A fingerless sensing glove has an oval opening in the back of its cuff, where a slit from the wrist ends. The cut edge would fray and tear as the glove is drawn on.

Measured from the centre of the opening:

- Opening: an ellipse with half axes of 15.5 and 11 mm, its long axis turned 20° from square to the slit.
- Slit: 3.2 mm wide, running from the opening to the wrist. It must stay free to open.
- The cuff is 1.5 mm stretch cloth, practically flat here.
- Drawing the glove on pulls the edge with up to 20 N.
- It lies flat, with no puckers, on the cuff's outside.

One is needed for each set, 20,000 a year.

Straight tape is the usual way to bind an edge, but this ellipse is tight. At the ends of its long axis the radius is 11² / 15.5 = 7.8 mm, so the outer edge of a 3.2 mm tape would have to stretch by 3.2 / 7.8 = 41%, or the inner edge would pucker.

The binding is therefore die-cut to shape from 1 mm binding cloth. It is a flat ring whose inner edge follows the opening and whose outer ellipse has half axes of 18.7 and 14.2 mm. That makes a band 3.2 mm wide, enough for a seam.

The ring is cut through where the slit enters, over the slit's 3.2 mm, so the cuff can still spread. The pull then runs round the closed side: 20 N over 3.2 × 1 mm is about 6 MPa, which the seam shares with the cuff.

CAD program (CadQuery, mm):

```python
"""Keyhole binding."""

import cadquery as cq

BINDING_W = 3.2
BINDING_T = 1
SLIT_W = 3.2
KEYHOLE_Y, KEYHOLE_ANGLE, KEYHOLE_SIZE = 50, 20, (15.5, 11)


def slit():
    """From the wrist up to the keyhole."""
    return (
        cq.Workplane("XY")
        .center(0, -KEYHOLE_Y)
        .rect(SLIT_W, 2 * KEYHOLE_Y)
        .extrude(-BINDING_T)
        .rotate((0, 0, 0), (0, 0, 1), -KEYHOLE_ANGLE)
    )


def cut_keyhole_binding():
    """Open at the slit."""
    return (
        cq.Workplane("XY")
        .ellipse(*(r + BINDING_W for r in KEYHOLE_SIZE))
        .ellipse(*KEYHOLE_SIZE)
        .extrude(-BINDING_T)
        .cut(slit(), clean=False)
    )


result = cut_keyhole_binding()
```
